The column of a soldering machine's lift carries a guide rail in front and a screw drive behind. 300 a year, on an indoor bench.

Datum: middle of the foot on the front face; x right, y to the rear, z up.
- Rail 12 wide, z 29 to 179, M3 screws every 25 from z 41.5.
- Two shelves behind, 60 wide and 10 thick, undersides at z 119 and 163. Each has M4 threads at x ±23 and a 3 mm dowel hole at x 10, at half its thickness. They must share one vertical axis.
- Foot plate below: M5 screws at x ±20, 5 behind the front.
- A 4 mm tube passes through at x 12, and is set between about z 27 and 36.
- End stops on the right side: M3 at z 34 and 96. Sensor bracket on the left: M3 at z 53 and 77.
- Loads: 75 N along the screw; a 100 N sideways knock 79 ahead of the front face, at z 153.

The knock twists the column with 100 N × 84 mm = 8.4 N·m about its middle. A 60 × 10 mm bar of 6061 takes that easily: even at the tube's opening, with 53 mm of width and 9 mm of thickness left, the stress is about 6 N/mm². The thickness comes from the threads instead. An M5 in the foot's end leaves 2.5 mm on each side.

It is milled, because rail and shelves need true seats. A groove 12.1 wide and 1 mm deep keeps the rail straight.

Each shelf sits in a groove 1 mm deep and 10.2 high. That only keeps it level. Its height and sideways place come from a 3 mm dowel in a reamed hole, so both shelves share one axis without adjustment.

The tube gets a slot 7 × 17 mm, so it can move as it is set. The column ends at 179 mm with the rail.

The part in CadQuery (millimetres):

```python
"""Upright."""

import math
import cadquery as cq

DECK = 33
IRON_X = -96
WIRE_Z = 69.5
LIFT_UP = 2
LIFT_DOWN = 40
SLIDE_X = -108
RAIL_W = 12
RAIL_L = 150
RAIL_PITCH = 25
RAIL_Z = 70
SEAT = 1  # depth of the grooves that locate rail, mount and bearing block
SHELF_PLAY = 0.1  # above and below mount and bearing block in their grooves: the dowels set their height
UPRIGHT_W = 60
UPRIGHT_T = 10
SLIDE_FOOT_T = 8
UPRIGHT_Z = DECK + SLIDE_FOOT_T
UPRIGHT_H = RAIL_Z + RAIL_L - UPRIGHT_Z
MOUNT_Z, BEARING_BLOCK_Z, SHELF_T, SHELF_SCREWS, SHELF_DOWEL_X = 204, 160, 10, 46, 10
DOWEL_D = 3
NUT_BRACKET_Z = 120
NUT_BRACKET_T = 10
BUFFER_D = 10
SENSOR_SCREW_ZS = (94, 118)
TUBE_D = 4
PITCH = {3: 0.5, 4: 0.7, 5: 0.8, 6: 1}
CLEARANCE = {3: 3.4, 4: 4.5, 5: 5.5}
DRILL_POINT = 118


def tapped_holes(plane, spots, size, depth):
    """Blind tapped holes that run along the normal of the plane."""
    r = (size - PITCH[size]) / 2
    drilled = depth + 3 * PITCH[size]
    tip = drilled + r / math.tan(math.radians(DRILL_POINT / 2))
    hole = (
        cq.Workplane("XZ")
        .polyline([(0, 0), (size / 2, 0), (size / 2, depth), (r, depth), (r, drilled), (0, tip)])
        .close()
        .revolve(360, (0, 0), (0, 1))
        .val()
    )
    return plane.pushPoints(spots).eachpoint(lambda loc: hole.moved(loc), True)


def either(size):
    return -size / 2, size / 2


def on_upright(z):
    return z - UPRIGHT_Z


RAIL_HOLE_ZS = [RAIL_PITCH * (k + 0.5) for k in range(RAIL_L // RAIL_PITCH)]
BUFFER_ZS = (NUT_BRACKET_Z - LIFT_DOWN - BUFFER_D / 2, NUT_BRACKET_Z + NUT_BRACKET_T + LIFT_UP + BUFFER_D / 2)
SHELF_ZS = [on_upright(z + SHELF_T / 2) for z in (BEARING_BLOCK_Z, MOUNT_Z)]
UPRIGHT_RAIL_HOLES = [(0, on_upright(RAIL_Z + z)) for z in RAIL_HOLE_ZS]
UPRIGHT_SHELF_HOLES = [(x, z) for z in SHELF_ZS for x in either(SHELF_SCREWS)]
UPRIGHT_DOWELS = [(SHELF_DOWEL_X, z) for z in SHELF_ZS]
UPRIGHT_TUBE_AT, UPRIGHT_TUBE_SLOT = (IRON_X - SLIDE_X, on_upright(WIRE_Z + 3)), (17, TUBE_D + 3)  # the tube bends as the needle is set

shelf_seats = (
    cq.Workplane("XZ", origin=(0, UPRIGHT_T, 0))
    .pushPoints([(0, z) for z in SHELF_ZS])
    .rect(UPRIGHT_W, SHELF_T + 2 * SHELF_PLAY)
    .extrude(SEAT)
)
foot_holes = tapped_holes(
    cq.Workplane("XY", origin=(0, UPRIGHT_T / 2, 0)), [(x, 0) for x in either(40)], 5, 14
)
buffer_holes = tapped_holes(
    cq.Workplane("ZY", origin=(UPRIGHT_W / 2, UPRIGHT_T / 2, 0)), [(on_upright(z), 0) for z in BUFFER_ZS], 3, 9
)
sensor_holes = tapped_holes(
    cq.Workplane("YZ", origin=(-UPRIGHT_W / 2, UPRIGHT_T / 2, 0)), [(0, on_upright(z)) for z in SENSOR_SCREW_ZS], 3, 9
)

upright = (
    cq.Workplane("XZ")
    .rect(UPRIGHT_W, UPRIGHT_H, centered=(True, False))
    .extrude(-UPRIGHT_T)
    .pushPoints([(0, UPRIGHT_H / 2)])
    .rect(RAIL_W + 0.1, UPRIGHT_H)
    .cutBlind(-SEAT)
    .cut(shelf_seats)
    .pushPoints([UPRIGHT_TUBE_AT])
    .slot2D(*UPRIGHT_TUBE_SLOT, 90)
    .cutThruAll()
    .pushPoints(UPRIGHT_RAIL_HOLES)
    .circle(3 / 2)
    .cutThruAll()
    .pushPoints(UPRIGHT_SHELF_HOLES)
    .circle(CLEARANCE[4] / 2)
    .cutThruAll()
    .pushPoints(UPRIGHT_DOWELS)
    .circle(DOWEL_D / 2)
    .cutThruAll()
    .cut(foot_holes)
    .cut(buffer_holes)
    .cut(sensor_holes)
)

result = upright
```
